A fixed axle on a tracked vehicle needs a spacer that is also the running surface for a rotary shaft seal.

Take the outer face of the bearing's inner ring as zero. The axle is 20 mm in diameter. The side plate's inner face is 11 mm away; a slot 14.4 mm wide runs down from the axle in it. The axle's end bolt draws the plate in by 0.2 mm until everything is tight. The clamping force of up to 25 kN passes through this part into the inner ring, which is 28.6 mm across. The seal is for a 28 mm shaft, and its two lips touch between 2.5 and 8 mm from zero. It is pushed on over the part from the plate's side before the plate is there.

Mud and water reach the outer lip all its life. Yearly need: 4,800.

Rust under a seal lip would soon cut it, and a coating would wear through, so the sleeve is of stainless steel. The common 304 is too soft for this place: it has about 200 HV, and a running surface that grit reaches should have 55 HRC, about 600 HV. Mud would wear a groove under the outer lip. So I use stainless X46Cr13, hardened to 55 HRC, tempered at no more than 200 °C to keep it stainless, and then plunge-ground where the lips run. It still resists rust less well than 304, and salt left on it could pit it, so salty mud is to be rinsed off. The sleeve is turned from tube, parted off and faced on the bearing side before it is hardened and ground.

It is 10.8 mm long. That leaves the 0.2 mm by which the bolt pulls the plate in, so the sleeve and inner ring are certain to be clamped. The bore is 20.1 mm and slides over the axle.

The outside is 28 mm up to 9.3 mm from the bearing, past both lips. From there it tapers to 27 mm at the plate's end, a lead-in for the seal. That end is also the smallest bearing face: 255 mm², of which the plate's slot leaves about 200 mm² in contact. So 25 kN presses on it with 125 MPa, less than a tenth of the hardened steel's yield strength. The bearing end has only a 0.3 mm chamfer, to keep its face wide.

The lead-in is short: for a 28 mm seal it should start at about 25.5 mm, not 27 mm, or the lips can catch on the edge. At the usual 15 to 25°, a taper from 25.5 mm would be at least 2.7 mm long and begin 0.1 mm past the outer lip at best. That is too close, so the seal is pushed on over a greased cone that stands against this end and widens from 25 to 27.3 mm. With a bore of 20.1 mm each, cone and sleeve can sit 0.1 mm out of line; the cone's end stands 0.15 mm over the sleeve's edge and so still covers it.

CAD program (build123d, mm):

```python
"""Road seal sleeve. Clamps the inner ring; the seal's lips run on it."""

from build123d import *

ROAD_D = 150
DISC_U = 40
ROAD = dict(d=ROAD_D, boss=DISC_U, ribs=12, seat=55, bearing=(20, 47, 14), seal=28, end=75.2)  # bearing 6204
SEAL_SLEEVE_U = 61
AXLE_PLAY = 0.2
PLATE_T = 4
PLATE_U = 76


def outline(plane, points, radius=0):
    with BuildSketch(plane) as sketch:
        Polygon(*points, align=None)
        if radius:
            fillet(sketch.vertices(), radius)
    return sketch.sketch


def turned(profile, mode=Mode.ADD):
    """A profile of (diameter, z) revolved about z."""
    revolve(outline(Plane.XZ, [(d / 2, z) for d, z in profile]), Axis.Z, mode=mode)


wheel = ROAD

bore, outside, length = wheel["bearing"][0] + 0.1, wheel["seal"], PLATE_U - PLATE_T - AXLE_PLAY - SEAL_SLEEVE_U
# Stainless X46Cr13, hardened to 55 HRC, then plunge-ground where the lips run
with BuildPart() as sleeve:
    turned([(bore, 0), (outside - 0.6, 0), (outside, 0.3), (outside, length - 1.5), (outside - 1, length), (bore, length)])

result = sleeve.part
```
